- Joins each end of a carriage track beam to the carriage's side plate, and carries the rubber buffer that ends the travel.
- Datum: lower corner of the beam's end face, on its open side; y across, z up.
- The beam is a steel channel, 70 across and 100 high, open toward y = 0, with 10 mm walls.
- The side plate has M12 threads at y = 91 and 123, z = 20 and 80.
- The buffer is 30 in diameter with an M8 stud 8 long, at y = 30, z = 40, facing along the beam.
- Up to 8 kN presses down at y = 11.5.
- Screw heads must be reachable from the beam's side.
- 400 a year, for dry indoor use.

The load acts beside the screws, so the joint has to resist twisting as well as weight. A flat plate of S355, 140 × 100 × 15, is welded across the channel's end and reaches out behind its back, where the four M12 heads are free.

The twist is 8 kN × 95.5 mm = 764 N m. Shared by four screws 34 mm from their middle, and added to the direct load, it makes about 6.8 kN on the worst one. At 60 kN of preload and 0.15 friction each screw holds 9 kN, so the joint doesn't slip.

The buffer's M8 thread goes right through the plate. All holes are symmetrical through the thickness, so one laser-cut blank serves all four corners. It is small enough to have its edges tumbled.

The part in FreeCAD (millimetres):

```python
"""Beam end. x runs along the beam, from the middle of the plate's thickness; the brief's datum corner lies at y = 4, z = -10."""

import FreeCAD as App
import Part
from FreeCAD import Vector

X = Vector(1, 0, 0)

CLEAR = {12: 13.5}  # ISO 273

GUIDE_LOW = 18
GUIDE_HIGH = 42
MOUTH = 4
WEB_WALL = 10
BEAM_HEIGHT, BEAM_END = 100, 15
BEAM_GAP = BEAM_HEIGHT - 2 * WEB_WALL
STOP_Z = (GUIDE_LOW + GUIDE_HIGH) / 2
BEAM_TOP = BEAM_GAP + WEB_WALL
BEAM_END_WIDTH = 140
BEAM_HOLES = [(y, z) for y in (95, 127) for z in (10, 70)]
CROSS_BUFFER = (34, STOP_Z)


def bore(d, y, z):
    """A cutter of diameter d through the plate's thickness."""
    return Part.makeCylinder(d / 2, BEAM_END + 2, Vector(-BEAM_END / 2 - 1, y, z), X)


plate = Part.makeBox(BEAM_END, BEAM_END_WIDTH, BEAM_TOP + WEB_WALL, Vector(-BEAM_END / 2, MOUTH, -WEB_WALL))
holes = [bore(CLEAR[12], y, z) for y, z in BEAM_HOLES]
holes.append(bore(8, *CROSS_BUFFER))

result = plate.cut(holes)
Part.show(result)
```
